- Body of a small servo motor: holds the stator core true to the rotor and carries part of its flux.
- Datum: motor axis and front joint face, z rearwards; seen from behind, x right, y up.
- Core: 26 mm diameter, nine loose steel segments, z 2.5 to 14.4. Hold them closed, also 100 K warmer, against 0.0955 N m.
- Front flange: spigot 25.97 mm h6, 1.5 mm long. Rear bracket: joint at z 19.5, spigot 25.5 mm h6, 1.2 mm long.
- Two M2.5 screws pass from flange to bracket at (-11, 11) and (11, -11).
- Mounting screws at (11.7, 11.7) and (-11.7, -11.7) need 2.4 mm radius for their heads.
- A board's tongue, 5.8 mm wide, leaves upwards at x -2.5, z 16.7 to 17.5.
- Earth screw: M1.6, from above at x -6.9, z 13.6.
- Power cap: covers tongue and earth screw; its gasket needs a flat top from x -10.8 to 5.8, behind z 10.
- Potting resin is poured inside, front down, up to z 18.1.
- 20,000 a year.

The core must stay gripped when warm, so the frame has to grow with it. Aluminium would lose about 0.03 mm over 100 K; sintered steel doesn't, and it carries flux. The bore is 25.97 mm, which gives 0.03 mm of grip on the core and also fits the flange's spigot. Heated by 180 K it opens by 25.97 × 11e-6 × 180 = 0.05 mm, enough to slide on.

The section is constant along the axis, so the press forms the screw holes and the two corner reliefs. Their 5.8 mm radius leaves 2.5 mm from each mounting screw's axis to the wall. The thinnest wall is about 1 mm once bored. Powder needs about 1.5 mm to fill, so the press leaves the bore at 25 mm. Both seats are bored in one chucking, and the step between them, at z 14.4, stops the core.

A notch 7 mm wide and 3.6 mm deep lets the tongue out. The earth thread lies over the core, but its edge reaches the core's end at z 14.4, and the notch's floor, at z 15.9, is below the resin's level. So a stud closes the thread and a silicone pad the notch while the resin is poured.

The part in build123d (millimetres):

```python
"""Stator frame. z = 0 is its front joint face; sizes that end in _Z count from the motor's mounting face, 5 mm in front of it."""

import math
from build123d import *

SIDE = 28
HALF = SIDE / 2
FLANGE_T = 5
FRAME_L = 19.5
FRAME_Z = FLANGE_T
LEAD_IN = 0.3
TIE_PCD = 31  # the two long screws on the other diagonal
TIE = TIE_PCD / 2 * math.cos(math.radians(45))
TIE_AT = [(-TIE, TIE), (TIE, -TIE)]
M16_SEMS = (1.6, 0.35, 3.2, 1.3, 3.4, 0.3)  # ISO 7045 head
M16 = M16_SEMS[0]
M25_CLEAR = 2.8
FRAME_CORNER_R = 1.2
RELIEF_R = 5.8  # about the corner, behind each mounting hole
RELIEF_EDGE_R = 0.5
SHRINK_GRIP = 0.03  # the frame goes on at 200 C, and closes the core's nine joints as it cools
REAR_SEAT_D = 25.5  # behind the core's shoulder
NOTCH_W, NOTCH_L, NOTCH_R = 7, 3.6, 1  # way out for the wiring ring's tongue
EARTH_X, EARTH_Z = -6.9, 18.6  # over the core; a stud keeps the resin out of the thread
CORE_END_Z = 19.4  # the shoulder is at this end, so the stack's tolerance doesn't move the wiring ring
CORE_D = 26
FRAME_BORE = CORE_D - SHRINK_GRIP
POWER_OFFSET = 2.5  # of power cap and tongue, to the left seen from behind, clear of the frame's relief


def section(points):
    """Half section of a round piece, from (radius, z) corners."""
    with BuildSketch(Plane.XZ) as half:
        Polygon(*points, align=None)
    return half.sketch


def frame_outline():
    """The pressed section, without its bore."""
    with BuildSketch() as outline:
        RectangleRounded(SIDE, SIDE, FRAME_CORNER_R)
        with Locations((HALF, HALF), (-HALF, -HALF)):
            Circle(RELIEF_R, mode=Mode.SUBTRACT)
        fillet(outline.vertices().filter_by(lambda v: v.X * v.Y > 0), RELIEF_EDGE_R)
        with Locations(*TIE_AT):
            Circle(M25_CLEAR / 2, mode=Mode.SUBTRACT)
    return outline.sketch


front, rear, shoulder = FRAME_BORE / 2, REAR_SEAT_D / 2, CORE_END_Z - FRAME_Z
with BuildPart() as frame:
    extrude(frame_outline(), amount=FRAME_L)
    # Seat for the flange's spigot and the core, and seat for the bracket's spigot
    revolve(section([(0, 0), (front + LEAD_IN, 0), (front, LEAD_IN), (front, shoulder), (rear, shoulder), (rear, FRAME_L - LEAD_IN), (rear + LEAD_IN, FRAME_L), (0, FRAME_L)]), Axis.Z, mode=Mode.SUBTRACT)
    # Under the power cap: notch for the tongue, and earth thread
    with BuildSketch(Plane.XZ.offset(-HALF)):
        with Locations((-POWER_OFFSET, FRAME_L)):
            RectangleRounded(NOTCH_W, 2 * NOTCH_L, NOTCH_R)
        with Locations((EARTH_X, EARTH_Z - FRAME_Z)):
            Circle(M16 / 2)
    extrude(amount=HALF / 2, mode=Mode.SUBTRACT)

result = frame.part
```
